Two small rotary oil valves in a prosthetic knee must stay in their block, with their seals, while the motors below them are changed. Put the datum on the block's underside, midway between the valves: the rotors turn at x = ±8 on 2.97 mm stems, and each has a notch in its foot, 2 mm wide on a 3.2 mm radius and open up to 2.2 mm above the datum, that must meet a stop on its +x side at both ends of a 100° turn, against a stalled motor's 0.12 N m. The underside spans x = ±14.5 and y = −7.5 to 8.5, with M2 threads at (−12.2, −5) and (12.2, 6); the motor mount's M2.5 screws pass at (0, −3.5) and (0, 4.5). Couplings 8 mm in diameter begin 3.4 mm below the block. Sheltered from splashes; 4,000 a year.

The job is to hold two rotors against a few newtons of oil thrust and to stop their turn. A flat plate of 6061-T6 does both. Its outline and holes are milled in one set-up, so the stops keep their place to the stem holes.

It is 3 mm thick, which leaves 0.4 mm to the couplings. The stems pass through 3.3 mm holes that don't guide them, since each rotor runs in its own bore.

Each stop is a 1.5 mm spring pin pressed in 3.2 mm from the stem's axis. A stalled motor pushes it with 0.12 N m / 3.2 mm = 38 N.

Two M2 screws of its own hold the plate when the motor mount is off. They sit at opposite corners, where their heads pass the couplings by at least 0.6 mm. The mount's screws go through 2.9 mm holes between the valves.

The model, in FreeCAD:

```python
"""Valve retainer. Keeps both rotors and their seals in the block while the motors are off, and carries their stop pins.
z = 0 is the plate's lower face; the brief's datum, on the block's underside midway between the valves, is at (0, 29.5, 3)."""

import FreeCAD as App
import Part
from FreeCAD import Vector

SIDES = (-1, 1)
BODY_HALF = 14.5
RIB_Y = 22
BLOCK_Y = 38
VALVE_X = 8
VALVE_Y = 29.5
HOME_R = 3.2
HOME_PIN_D = 1.5
PLATE_SCREW_Y = (26, 34)
RETAINER_T, RETAINER_SCREWS = 3, ((-12.2, 24.5), (12.2, 35.5))

VALVE_AXES, PLATE_SCREWS = [(s * VALVE_X, VALVE_Y) for s in SIDES], [(0, y) for y in PLATE_SCREW_Y]
RETAINER_DRILLS = ((VALVE_AXES, 3.3), (PLATE_SCREWS, 2.9), (RETAINER_SCREWS, 2.2), ([(x + HOME_R, y) for x, y in VALVE_AXES], HOME_PIN_D))

retainer = Part.makeBox(2 * BODY_HALF, (BLOCK_Y - 0.2) - (RIB_Y + 0.3), RETAINER_T, Vector(-BODY_HALF, RIB_Y + 0.3, 0))
retainer = retainer.makeFillet(2, [e for e in retainer.Edges if e.BoundBox.ZLength > RETAINER_T / 2])
for points, d in RETAINER_DRILLS:
    for x, y in points:
        retainer = retainer.cut(Part.makeCylinder(d / 2, RETAINER_T + 2, Vector(x, y, -1)))

result = retainer
Part.show(result)
```
